- Where a 3.2 mm round cable leaves a waterproof camera, this piece seals the exit, takes the pull and eases the bend.
- Datum: z along the cable, towards the camera's inside.
- Wall: metal, from z = -1.8 (outside) to -0.3, with a 6 mm hole that has a 0.3 mm chamfer outside.
- Behind the wall: a well 11 mm across, from z = -0.3 to 1.2, filled with epoxy after fitting. The epoxy domes up to z = 2.4 in the middle.
- It is pushed in from outside, with the cable already in it.
- Pull: 20 N, none of which may reach the cores' connections.
- Room outside the wall: 10 mm along the cable.
- IP67, sun, vibration, -10 to +60 C.
- 50,000 a year.

I mould it in TPU directly over the jacket, so there is no separate sleeve to thread on. TPU is soft enough to squeeze through the hole and to bend with the cable.

The neck is 6.4 mm in a 6 mm hole, which presses it against the metal all round. Its front tapers to 5.5 mm to start it, and an 8.5 mm collar gives something to push on and stops it at the wall.

Just inside the wall lies a groove 0.8 mm wide with a 5 mm floor. The epoxy sets in it and becomes a key. At 20 N the key's shear is 20 / (π x 6.4 x 0.8) = 1.2 MPa, and the TPU head in front of it sees about the same. A barb would have to be forced through the hole; the groove does its work afterwards.

Outside, the tail tapers from 5.8 to 4.2 mm over 4 mm, so the bend doesn't gather at the collar.

The model, in OpenSCAD:

```openscad
// Strain relief. Pushed in by its collar, so that its neck is squeezed in the cap's hole and its groove stands in the well.

$fn = 96;

SEAM_Z = -8;
CAP_T = 1.8;
WELL_Z = -0.3;
CABLE_D = 3.2;
NECK_D = 6.4;
COLLAR_D = 8.5;
COLLAR_T = 1;
TAIL_ROOT = 5.8;
TAIL_D = 4.2;
TAIL_L = 5;
// the groove that the sealant sets in, and the head beyond it
KEY_D = 5;
KEY_W = 0.8;
KEY_HEAD = 1.1;
JACKET_Z = SEAM_Z + WELL_Z + KEY_W + KEY_HEAD;

// A piece revolved from its section, given as [diameter, z].
module turned(points) {
    rotate_extrude()
        polygon([for (p = points) [p[0] / 2, p[1]]]);
}

tip = -CAP_T - TAIL_L;
collar = -CAP_T - COLLAR_T;
key = WELL_Z + KEY_W;
nose = JACKET_Z - SEAM_Z;

turned([
    [CABLE_D, tip],
    [TAIL_D, tip],
    [TAIL_ROOT, collar],
    [COLLAR_D, collar],
    [COLLAR_D, -CAP_T],
    [NECK_D, -CAP_T],
    [NECK_D, WELL_Z],
    [KEY_D, WELL_Z],
    [KEY_D, key],
    [NECK_D, key],
    [NECK_D, key + 0.3],
    [KEY_D + 0.5, nose],
    [CABLE_D, nose]
]);
```
